Between a track wheel's bearing and the plate that holds its axle there is a gap to fill, 20 times on each machine and so 4000 times a year. Measured from the wheel's middle, the bearing's outer face is at 38 mm and the plate at 52 mm. The plates are welded in place and powder coated before the wheel is slipped in between them, after which an M12 bolt at each end draws them up with about 40 kN. The part slides over the 20 mm axle. It may touch only the bearing's inner ring, which is 28.6 mm across, and not the seal or the turning outer ring. Expect water and grit.

The full gap is 14 mm, but the coating takes some of it and the wheel must still slip in by hand. I make the ring 13.8 mm long, which gives 0.4 mm over the two sides of a wheel. The bolts then pull the plates in by that much.

The outside is 28 mm, just under the inner ring's 28.6, so it presses on as much of that ring as it can without reaching the seal. The bore is 20.2 mm and slides over the axle. Inside the chamfers, the end faces have 233 mm² under the bolt's 40 kN, or 172 MPa. C45 takes it without settling, but powder coat doesn't. It is about 0.08 mm thick on each face of the plate and creeps from under the ring and the bolt's head, while the bolt in so short a joint is stretched by only about 0.05 mm. So the plates must be masked before coating, on both faces, in a 30 mm circle round each axle hole. Steel then bears on steel, and the joint stays tight.

It is turned and parted off from bar. Small chamfers inside and out let it go on either way round, and zinc plating keeps rust off its faces.

CAD program (CadQuery, mm):

```python
"""Spacer. z = 0 is its end at the bearing, 38 mm out from the wheel's middle."""

import cadquery as cq

COAT_PLAY = 0.4  # a wheel slips in between welded, powder-coated plates, and the bolts draw these up to it
CHEEK_GAP = 104
B6204 = (20, 47, 14)  # bore, outside, width
BEARING_IN = 24  # from a wheel's middle to its bearings
BEARING_OUT = BEARING_IN + B6204[2]


def plain(d, z0, z1, edge=0.5):
    """A plain round with both ends chamfered; a negative edge gives a bore."""
    return [(d / 2 - edge, z0), (d / 2, z0 + abs(edge)), (d / 2, z1 - abs(edge)), (d / 2 - edge, z1)]


SPACER_L = (CHEEK_GAP - COAT_PLAY) / 2 - BEARING_OUT
SPACER_OUT, SPACER_IN = plain(28, 0, SPACER_L), plain(20.2, 0, SPACER_L, -0.3)


def revolved(outside, bore):
    """A turned piece: its half section revolved about z."""
    return (
        cq.Workplane("XZ")
        .polyline([*outside, *reversed(bore)])
        .close()
        .revolve(360, (0, 0), (0, 1))
    )


def make_spacer():
    return revolved(SPACER_OUT, SPACER_IN)


result = make_spacer()
```
